A small cleaning robot drives on two wheels. The hub joins each soft tyre to its steel axle.
- Tyre: 66 mm outside, 18 mm wide, with 2 mm lugs and at least 3 mm of rubber under them. It is moulded straight onto the hub and must not creep.
- Axle: a hexagon 5 mm across flats and 8 mm long, then 5.96 mm round. The hexagon's end lies 3.3 mm beyond the wheel's mid-plane, on the side away from the arm, and is tapped M2.5.
- Arm: its flat face is 9.7 mm from the mid-plane, with a 12 mm boss that stands 3 mm proud round the axle. The face is about 35 mm wide and its end is rounded about the axle, with a radius of 17.4 mm. The hub must clear both, yet leave little room for hair.
- Load 13.5 N; stall torque 0.75 N m.
- The wheel must come off with one screw.
- Quantity: 120,000 a year.

With 3 mm of rubber under the lugs, the rim comes out at 56 mm. ABS suits it, since a TPE tyre can be moulded over it and bonds. The mould parts through the middle of a 2 mm web, and the gate sits on the rim, where the tyre hides it.

The rim is 1.7 to 1.9 mm thick and as wide as the tyre. It ends 0.7 mm from the arm's face, but the arm lies behind only about a quarter of it. Elsewhere an opening almost 9 mm wide, between the rim and the arm's rounded end, lets hair in, and with the rim alone it would reach the centre. So the web has a ring round the arm's boss, 14 mm inside and 16.6 mm outside, that ends 0.7 mm from the arm's face all round. Hair winds on the ring instead, and comes off with the wheel. Six ribs, 1.3 mm thick, tie the rim to the 9.6 mm centre, which stops 0.5 mm short of the arm's boss.

The hexagonal socket tapers from 5.05 mm to 5.0 mm, so the axle enters easily and seats without play at its end. Spread over six flats and 7.8 mm of length, the 0.75 N m at stall would press them with about 12 MPa on average. But the axle doesn't taper, so the flats bear near the floor first. The ABS yields there, at about 40 MPa, until some 4.5 mm of length carries the torque: the socket holds, but a stall can leave up to 0.6° of play each way. That is with a draft of only 0.2° in the socket, which a polished core allows; with the steeper draft of the other walls, the play would be up to 2°. A 1.8 mm floor takes the clamping screw.

CAD program (build123d, mm):

```python
"""Wheel hub."""

import math
from build123d import *

DRAFT = 0.6
SIDES = (1, -1)
WHEEL_X = 106.3
WHEEL_W = 18
HUB_R = 28
ARM_X = 116
AXLE_D = 5.96
AXLE_AF = 5
AXLE_Z = (-13, -5, 13.2)
LEAN = math.tan(math.radians(DRAFT))


def polar(r, angle, about=(0, 0)):
    return about[0] + r * math.cos(math.radians(angle)), about[1] + r * math.sin(math.radians(angle))


def rect(x0, x1, y0, y1, r=0):
    with BuildSketch() as sketch:
        with Locations(((x0 + x1) / 2, (y0 + y1) / 2)):
            RectangleRounded(abs(x1 - x0), abs(y1 - y0), r) if r else Rectangle(abs(x1 - x0), abs(y1 - y0))
    return sketch.face()


def disc(d, x=0, y=0):
    return Face(Wire.make_circle(d / 2, Plane((x, y, 0))))


def poly(points, r=0):
    area = sum(a[0] * b[1] - b[0] * a[1] for a, b in zip(points, [*points[1:], points[0]]))
    face = Face(Wire.make_polygon(points if area > 0 else points[::-1]))
    return face.fillet_2d(r, face.vertices()) if r else face


def hexagon(af):
    return poly([polar(af / math.sqrt(3), a) for a in range(0, 360, 60)])


def straight(outline, z0, z1):
    return Solid.extrude(Pos(0, 0, z0) * outline.face(), (0, 0, z1 - z0))


def drafted(outline, z0, z1, angle=DRAFT):
    """An extrusion that has the outline at z0 and narrows toward z1."""
    solid = straight(outline, z0, z1)
    walls = [f for f in solid.faces() if abs(f.normal_at().Z) < 0.5]
    return solid.draft(walls, Plane((0, 0, z0), z_dir=(0, 0, z1 - z0)), angle)


def parted(outline, z0, parting, z1):
    """An extrusion with draft both ways from the parting."""
    return drafted(outline, parting, z0).fuse(drafted(outline, parting, z1))


def edges_at(shape, *heights):
    """The edges that lie level at one of the heights."""
    return [e for z in heights for e in shape.edges() if all(abs((e @ u).Z - z) < 0.01 for u in (0, 0.5, 1))]


def rod(d, z0, z1, x=0, y=0):
    return straight(disc(d, x, y), z0, z1)


def post(d, tip, root, x=0, y=0):
    """A round boss or hole with draft, d across at its tip."""
    return Solid.make_cone(d / 2 + abs(root - tip) * LEAN, d / 2, abs(root - tip), Plane((x, y, root), z_dir=(0, 0, tip - root)))


def cut(solids):
    add(solids, mode=Mode.SUBTRACT)


half, seat = WHEEL_W / 2, AXLE_Z[0] + ARM_X - WHEEL_X
with BuildPart() as hub:
    add(parted(disc(2 * HUB_R), -half, 0, half))
    cut([post(2 * HUB_R - 3.8, s, s * half) for s in SIDES])
    add(parted(disc(9.6), seat - 1.8, 0, 6.2))
    add(post(16.6, half, 0).cut(post(14, 0, half)))  # ring round the arm's boss: keeps hair from the axle
    fillet(edges_at(hub.part, *SIDES), 1)
    add([parted(rect(4, HUB_R - 1, -0.65, 0.65), -4.5, 0, 4.5).rotate(Axis.Z, a) for a in range(0, 360, 60)])
    # The socket fits the axle at its floor, and has little draft so that a stall leaves little play
    cut([drafted(hexagon(AXLE_AF), seat, 6.2, -0.2), post(AXLE_D + 0.2, seat + 7.8, 6.2), rod(2.7, -half, seat)])

result = hub.part
```
